Background: a small gearmotor lies flat on a robot's 1.6 mm circuit board and drives a wheel beyond the board's edge. This part holds it there.

Datum: the board's top face under the shaft, at that edge; x inward, y across.
- Motor: 12 wide, 10 high, from x = -4.2 to 19.8. An open gearbox takes the first 9 mm; its middle plate, 0.8 thick, is centred at x = 1.4. On both sides of this plate the upper corners are free of gears and posts, 1 mm in from the side and 1.5 mm down, for at least 2.2 mm along the shaft.
- Board holes at x = 7.1: 2.2 mm at y = ±9, 1.4 mm at y = ±11.7.
- Free room: x from -0.5 to 13, y within ±13.2.
- Loads: 0.07 N m about the shaft, when the wheel jams; 1 N upward on the wheel at x = -10.3.
- The motor must not creep along its shaft, and must be replaceable.
- 4,000 a year.

A saddle over the motor, held by two M2 screws, resists the torque easily: 0.07 N m over 18 mm is 3.9 N at each screw. It is moulded in PA6 in two plates, without slides.

The channel is 9.8 mm high for a 10 mm motor. The feet therefore stay 0.2 mm off the board, and the screws pull the 1.3 mm roof down on can and gearbox. Two small ribs on each leg centre the motor with a light press.

Friction alone should not stop creep. Corner blocks under the roof stand on both sides of the gearbox's middle plate, with 0.1 mm total play and a lead-in.

The ears are 3 mm thick. Their hexagonal pockets narrow from 4.1 to 3.9 mm and keep the nuts from turning, so the screws go in from below without a spanner. The taper alone would grip only a nut wider than 3.9 mm, though, and a standard M2 nut may measure 3.82 mm: it would lie 0.08 mm loose and could drop out when the board is turned over. Two opposite flats of each pocket therefore carry a crush rib, 0.4 mm wide, with 3.7 mm between the two, so even the narrowest nut has 0.12 mm of press. The ribs have a lead-in, and stand on flats that don't back straight onto the thin legs. Two 1.3 mm pegs locate the part in the board.

The model, in CadQuery:

```python
"""Motor bracket.

The origin lies in the plane of the feet, 0.2 mm above the board and 6 mm inward of the brief's datum; x points outward, to the wheel.
GEARBOX_X, BRACKET_X and SCREW_X count from the robot's middle, 35.5 mm inward of the datum.
"""

import math
import cadquery as cq

UP = (True, True, False)
SIDES = (1, -1)
DRAFT = 0.6  # degrees; the ears have twice as much
SLOPE = math.tan(math.radians(DRAFT))
MOTOR_W, MOTOR_H = 12, 10
PLATE_T, MIDDLE_PLATE_Z = 0.8, -5.2
GEARBOX_X = 39.7
M2_HOLE = 2.2
PEG_D = 1.3
PEG_H = 1.2
PITCH = 2.54
BRACKET_X, BRACKET_L, BRACKET_W, BRACKET_ROOF = 29.5, 12, 14, 1.3
SCREW_X, SCREWS_APART, EAR_D, EAR_T = 28.4, 18, 7.6, 3
NUT_POCKET, NUT_GRIP, NUT_SEAT = 4.1, 3.9, 1.4  # the pocket narrows toward its floor and grips a nut wider than 3.9
NUT_RIB_R, NUT_RIBS_GAP = 0.2, 3.7  # two crush ribs in each pocket grip the narrower nuts, down to 3.82
CLAMP_GAP = 0.2  # the feet stand clear of the board, so the screws draw the whole roof down on can and gearbox
MOTOR_PLAY, SIDE_RIB_R, SIDE_RIB_PRESS = 0.1, 0.6, 0.04  # two ribs on each leg centre the motor
KEEPER_T, KEEPER_W, KEEPER_H, KEEPER_PLAY, KEEPER_LEAD = 0.8, 0.9, 1.4, 0.1, 0.4  # corner blocks on both sides of the gearbox's middle plate
BRACKET_PEGS_APART = 23.4
CHANNEL_H = MOTOR_H - CLAMP_GAP


def grid(at, columns, rows=1, dx=PITCH, dy=PITCH, turn=0):
    """The middles of a grid of screws, pegs or ribs, column by column."""
    c, s = math.cos(math.radians(turn)), math.sin(math.radians(turn))
    spots = [((i - (columns - 1) / 2) * dx, (k - (rows - 1) / 2) * dy) for i in range(columns) for k in range(rows)]
    return [(at[0] + c * x - s * y, at[1] + s * x + c * y) for x, y in spots]


def bracket_channel():
    """The room for the 12 x 10 gearmotor."""
    top = (MOTOR_W + MOTOR_PLAY) / 2
    foot = top + SLOPE * CHANNEL_H
    side = [(foot + 0.3, -0.3), (foot, 0.3), (top, CHANNEL_H)]
    return (
        cq.Workplane("YZ")
        .polyline([(s * y, z) for s in SIDES for y, z in side[::s]])
        .close()
        .extrude(BRACKET_L, both=True)
        .edges("|X and >Z")
        .fillet(0.4)
    )


ears = grid((SCREW_X - BRACKET_X, 0), 1, 2, dy=SCREWS_APART)
plate_x = GEARBOX_X + MIDDLE_PLATE_Z - PLATE_T / 2 - BRACKET_X

side_ribs = (
    cq.Workplane("XZ", origin=(plate_x, MOTOR_W / 2 - SIDE_RIB_PRESS + SIDE_RIB_R, 1))
    .polyline([(0, 0), (SIDE_RIB_R / 2, 0), (SIDE_RIB_R, 1.5), (SIDE_RIB_R, CHANNEL_H - 1), (0, CHANNEL_H - 1)])  # with lead-in
    .close()
    .revolve(360, (0, 0, 0), (0, 1, 0))
    .intersect(cq.Workplane("XY").box(BRACKET_L, MOTOR_W + 1, CHANNEL_H, centered=UP))
    .mirror("XZ", union=True)
    .mirror("YZ", union=True)
)

near, far, low = (PLATE_T + KEEPER_PLAY) / 2, (PLATE_T + KEEPER_PLAY) / 2 + KEEPER_T, CHANNEL_H - KEEPER_H
corners = [(near, CHANNEL_H), (near, low + 1.5 * KEEPER_LEAD), (near + KEEPER_LEAD, low), (far, low), (far, CHANNEL_H)]
keepers = cq.Workplane("XZ")
for s in SIDES:
    keepers = keepers.polyline([(plate_x + s * x, z) for x, z in corners]).close()
keepers = keepers.extrude(MOTOR_W / 2 + 0.3, both=True).cut(
    cq.Workplane("XY").box(2 * BRACKET_L, MOTOR_W - 2 * KEEPER_W, MOTOR_H, centered=UP)
)

# pockets for ISO 4032 M2 nuts
across_flats = math.cos(math.radians(30))  # of a hexagon 1 mm over its corners
nut_pocket = (
    cq.Workplane("XY", origin=(0, 0, NUT_SEAT))
    .polygon(6, NUT_GRIP / across_flats)
    .workplane(offset=EAR_T - NUT_SEAT)
    .polygon(6, NUT_POCKET / across_flats)
    .loft(ruled=True)
)
nut_pockets = cq.Workplane("XY").pushPoints(ears).eachpoint(lambda loc: nut_pocket.val().moved(loc))

# crush ribs, rooted in the pocket's floor
crush_rib = (
    cq.Workplane("XZ", origin=(0, 0, NUT_SEAT - 0.2))
    .polyline([(0, 0), (NUT_RIB_R, 0), (NUT_RIB_R, 1.2), (0.05, 1.6), (0, 1.6)])  # lead-in, 4 mm wide at its top
    .close()
    .revolve(360, (0, 0, 0), (0, 1, 0))
)
crush_ribs = (
    cq.Workplane("XY")
    .pushPoints([p for ear in ears for p in grid(ear, 2, dx=NUT_RIBS_GAP + 2 * NUT_RIB_R, turn=30)])
    .eachpoint(lambda loc: crush_rib.val().moved(loc))
)

bracket = (
    cq.Workplane("XY")
    .rect(BRACKET_L, BRACKET_W)
    .extrude(CHANNEL_H + BRACKET_ROOF, taper=DRAFT)
    .faces(">Z")
    .edges("|X")
    .fillet(0.7)
    .pushPoints([(ears[0][0], 0)])
    .slot2D(SCREWS_APART + EAR_D, EAR_D, 90)
    .extrude(EAR_T, taper=2 * DRAFT)
    .edges()
    .filter(lambda e: abs(e.Center().z - EAR_T) < 0.01 and abs(e.Center().y) > BRACKET_W / 2)
    .fillet(0.3)
    .cut(bracket_channel())
    .union(side_ribs)
    .union(keepers)
    .cut(nut_pockets)
    .union(crush_ribs)
    .pushPoints(ears)
    .circle(M2_HOLE / 2)
    .cutThruAll()
    .pushPoints(grid((ears[0][0], 0), 1, 2, dy=BRACKET_PEGS_APART))
    .circle(PEG_D / 2)
    .extrude(-(CLAMP_GAP + PEG_H))
    .faces("<Z")
    .edges()
    .chamfer(0.3)
)

result = bracket
```
